The battery of a racing quadcopter rides on this plate. The datum is the middle of the frame, x to the left, y to the rear.

- Four 6 mm posts carry it at (±20.5, −24.0) and (±22.3, 22.3). Each takes an M3 screw with a 6 mm, 90° countersunk head, tightened to 0.4 N·m. The heads must not touch the battery.
- The battery weighs 0.19 kg and presses with 19 N in hard turns. It lies on a 1.5 mm rubber pad, which is glued to the plate and cut away round the screw heads. Its strap goes round the plate near the middle and must not creep along it.
- The camera ahead swings back as far as y = −25, within 10.9 mm either side of the centre line.
- The video antenna, about 7 mm thick at its root, leaves at the tail near y = 50 and is tied down with cable ties up to 2 mm wide.

Chafed battery wires must not short to the plate. The router takes no carbon or glass laminate. Weight this high up hurts handling. 1,000 a year.

Phenolic laminate insulates and can be routed, so the plate is cut from 2 mm sheet. The flush heads need countersinks 1.6 mm deep, which sets that thickness. The pad holds the battery 1.5 mm above them.

Round ears of 4.2 mm radius sit on the posts. Between them the sides draw in to 34 mm, and this waist keeps the strap from creeping. The front edge is hollow and stays about 2 mm behind the camera's swing.

Three windows take out weight: a bat-shaped one in front and two behind. Beside the front one, two rails of about 5.5 mm remain. With the battery's 19 N at mid-span they see 19 × 46 / 4 / 7.3 = 30 MPa, which phenolic carries.

The tail is a fork, 7.4 mm wide at its mouth, for the antenna. Notches on its outer sides and two 2.2 mm holes ahead of it take the cable ties. The upper edges have a 0.3 mm chamfer.

CAD program (CadQuery, mm):

```python
"""Top plate."""

import math
import cadquery as cq

POST_RADIUS = 31.5
FRONT_ANGLE = 49.5  # of the arms, from the cross axis
REAR_ANGLE = 45
PLATE_T = 2
SCREW_HOLE = 3.2
HEAD_D = 6
HEAD_RIM = 0.2
COUNTERSINK_D = HEAD_D + 2 * HEAD_RIM
PLATE_CHAMFER = 0.3
EAR_R = 4.2
BROW_R, TAIL_FLANK_R = 27, 22
TOP_WAIST = [(32, -6, -15, 0), (27, 6.5, -10, 0)]
TAIL = [
    (5.8, 50.2, 1.5, 0),  # shoulder
    (7.2, 53.3, -1.2, 0),  # notch for a cable tie
    (5.2, 56.2, 1.5, 0),  # prong
    (0, 48.5, -3.6, 0),  # fork for the video antenna
]
TIE_HOLE, TIE_HOLE_AT = 2.2, (5, 42)
BAT_WINDOW = [(13, -16, 1.2, -24), (10.3, 2.3, 1.2, 18), (5.3, -6.7, -1, 6.5)]
BAT_BROW_R = 36
REAR_WINDOW = [(7.5, 14.3, 4, 25), (16, 20.5, 1.4, -34), (5, 32.7, 1.9, 0)]


def on_arm(angle, along, across=0):
    """A point of the rear left quarter, given along and across an arm at that angle."""
    a = math.radians(angle)
    return along * math.cos(a) - across * math.sin(a), along * math.sin(a) + across * math.cos(a)


def ahead(point):
    """The same point in the front left quarter."""
    return point[0], -point[1]


def both_sides(*points):
    return [(side * x, y) for x, y in points for side in (1, -1)]


FRONT_POST, REAR_POST = ahead(on_arm(FRONT_ANGLE, POST_RADIUS)), on_arm(REAR_ANGLE, POST_RADIUS)
POSTS = both_sides(FRONT_POST, REAR_POST)


def symmetric(half, across):
    """The whole ring of corners from its left half; across is the radius of the edge that closes it in front."""
    edges = [across, *(row[3] for row in half[:-1])]
    other = [(-x, y, r, edge) for (x, y, r, _), edge in zip(half, edges)][::-1]
    return (half[:-1] if half[-1][0] == 0 else half) + other


def tangent_edge(first, second):
    """Start, middle and end of the edge that touches two corner circles."""
    a, b = cq.Vector(*first[:2]), cq.Vector(*second[:2])
    ra, rb, radius = first[2], second[2], first[3]
    span, way = (b - a).Length, (b - a).normalized()
    left = cq.Vector(-way.y, way.x)
    if radius == 0:
        lean = (ra - rb) / span
        out = way * lean - left * math.sqrt(1 - lean**2)
        return a + out * ra, None, b + out * rb
    foot = (span**2 + (radius - ra) ** 2 - (radius - rb) ** 2) / (2 * span)
    centre = a + way * foot + left * math.copysign(math.sqrt((radius - ra) ** 2 - foot**2), radius)
    start, end = a + (a - centre) * (ra / (radius - ra)), b + (b - centre) * (rb / (radius - rb))
    return start, centre + ((start + end) * 0.5 - centre).normalized() * abs(radius), end


def outline(corners):
    """A closed wire of tangent lines and arcs round the corner circles."""
    edges = [tangent_edge(a, b) for a, b in zip(corners, corners[1:] + corners[:1])]
    first = edges[-1][2]
    wire = cq.Workplane("XY").moveTo(first.x, first.y)
    for (x, y, r, _), before, (start, middle, end) in zip(corners, edges[-1:] + edges, edges):
        chord = (start - before[2]).normalized()
        wire = wire.threePointArc((x + chord.y * r, y - chord.x * r), (start.x, start.y))
        if middle is None:
            wire = wire.lineTo(end.x, end.y)
        else:
            wire = wire.threePointArc((middle.x, middle.y), (end.x, end.y))
    return wire.close()


half = [(*FRONT_POST, EAR_R, 0), *TOP_WAIST, (*REAR_POST, EAR_R, -TAIL_FLANK_R), *TAIL]
window = outline(REAR_WINDOW).extrude(PLATE_T)

result = (
    outline(symmetric(half, -BROW_R))
    .extrude(PLATE_T)
    .cut(outline(symmetric(BAT_WINDOW, -BAT_BROW_R)).extrude(PLATE_T))
    .cut(window)
    .cut(window.mirror("YZ"))
    .faces(">Z")
    .edges()
    .chamfer(PLATE_CHAMFER)
    .faces(">Z")
    .workplane(origin=(0, 0, 0))
    .pushPoints(POSTS)
    .cskHole(SCREW_HOLE, COUNTERSINK_D, 90)
    .faces(">Z")
    .workplane(origin=(0, 0, 0))
    .pushPoints(both_sides(TIE_HOLE_AT))
    .hole(TIE_HOLE)
)
```
